A tote-handling robot's wrist hangs from its arm on one through shaft. The shaft stands still in the wrist's two aluminium ears while the arm's end turns on it.

Positions from the middle plane, plus side being where the shaft enters:

- Ears from ±77 to ±123 mm, bored 50 mm H7.
- Two opposed tapered bearings, 40 mm bore and 19 mm wide, with outer faces at ±63 mm. Their inner rings are clamped toward each other to set the preload.
- A sleeve, 40 mm inside and 50 mm outside, from −63 to −125 mm.
- Seals run on 50 mm from +64 to +72 mm, and on 40 mm from ±37 to ±42 mm.
- A self-locking M40 × 1.5 nut, 14 mm thick, on that sleeve, with 3 mm of thread to spare.
- Shim rings, 50 mm inside and 62 mm outside, picked once the bearings are set to fill the 2 mm between the nut and the minus ear.
- An M10 lock screw comes down radially through the plus ear at +98 mm.

Each bearing carries up to an estimated 12 kN when a swing stops. The shaft must remain removable after years of splashes. 1,000 are needed annually.

What matters most is a fine preload and a shaft that still comes out. So it slides in the ears, at 49.97 mm, and a lock screw stops it turning.

That screw raises a burr. I therefore turn the shaft down to 47 mm over 11 mm at the screw, and the burr stays below the seat when the shaft is drawn.

The 50 mm part ends at +63 mm in a shoulder for the first bearing. From there a 39.97 mm seat runs through both bearings and the sleeve to a thread relief, and the nut closes the stack. A head 78 mm across and 7 mm thick rests on the plus ear.

The 39.97 mm seat stands 1.2 mm above the relief, and a sharp edge there would cut the lips of the 40 mm seals as the shaft goes in. The seat therefore rises from the relief at −120 mm by a 20° cone, 3.3 mm long and blended into the seat. It has its full size from −116.7 mm on, and so backs the sleeve over 39.7 of the minus ear's 46 mm. The M40 thread passes the same lips first, and no cap over it would fit through the 40 mm bearings. So each of these seals must be lined with thin rolled plastic foil, put in from the open middle of the arm's end and pulled back out there once the seat has reached the lips.

At the ear's inner face, 23.5 mm from the bearing's centre, 12 kN gives 45 MPa in the 40 mm section. The shaft is 272 mm long, turned from tempered 42CrMo4 with tailstock support, and its seats are ground.

The model, in CadQuery:

```python
"""Wrist shaft."""

import cadquery as cq

LEAD_IN = 0.8
SLIP = 0.03  # off the shaft of a located fit

WRIST_SEAL_WIDTH = 8
PIN_NUT_BORE, PIN_NUT_WIDTH = 40, 14
PIN_D = 50
HEAD_D, HEAD_WIDTH = 78, 7
NOSE_Y = 72
EAR_OUT = 123
LOCK_Y, LOCK_GROOVE_BORE, LOCK_GROOVE_WIDTH = 98, 47, 11  # the lock screw bites below the shaft's seat
WRIST_BEARING_Y = NOSE_Y - WRIST_SEAL_WIDTH - 1  # the outer faces of the pair
NUT_PLAY, NUT_PROUD = 2, 3  # the nut tightens on the sleeve, not on the fork; the thread runs on through its locking ring
SEAL_CONE = 3.3  # length of the 20 degree cone that opens the 40 mm seals' lips; its edge is blended into the seat

# radii
thread = PIN_NUT_BORE / 2
relief = (PIN_NUT_BORE - 2.4) / 2
bearing_seat = (PIN_NUT_BORE - SLIP) / 2
ear_seat = (PIN_D - SLIP) / 2
groove = LOCK_GROOVE_BORE / 2
head = HEAD_D / 2

# heights, z = 0 in the fork's middle
bottom = -EAR_OUT - NUT_PLAY - PIN_NUT_WIDTH - NUT_PROUD
thread_end = -EAR_OUT - 1
relief_end = -EAR_OUT + 3
groove_start = LOCK_Y - LOCK_GROOVE_WIDTH / 2
groove_end = LOCK_Y + LOCK_GROOVE_WIDTH / 2
top = EAR_OUT + HEAD_WIDTH

# The half section: thread, relief, bearing seat, seat in the first ear with its lock groove, head
points = [
    (0, bottom),
    (thread - LEAD_IN, bottom),
    (thread, bottom + LEAD_IN),
    (thread, thread_end),
    (relief, thread_end),
    (relief, relief_end),
    (bearing_seat, relief_end + SEAL_CONE),
    (bearing_seat, WRIST_BEARING_Y),
    (ear_seat - LEAD_IN, WRIST_BEARING_Y),
    (ear_seat, WRIST_BEARING_Y + LEAD_IN),
    (ear_seat, groove_start),
    (groove, groove_start),
    (groove, groove_end),
    (ear_seat, groove_end),
    (ear_seat, EAR_OUT),
    (head - LEAD_IN, EAR_OUT),
    (head, EAR_OUT + LEAD_IN),
    (head, top - LEAD_IN),
    (head - LEAD_IN, top),
    (0, top),
]

result = cq.Workplane("XZ").polyline(points).close().revolve(360, (0, 0, 0), (0, 1, 0))
```
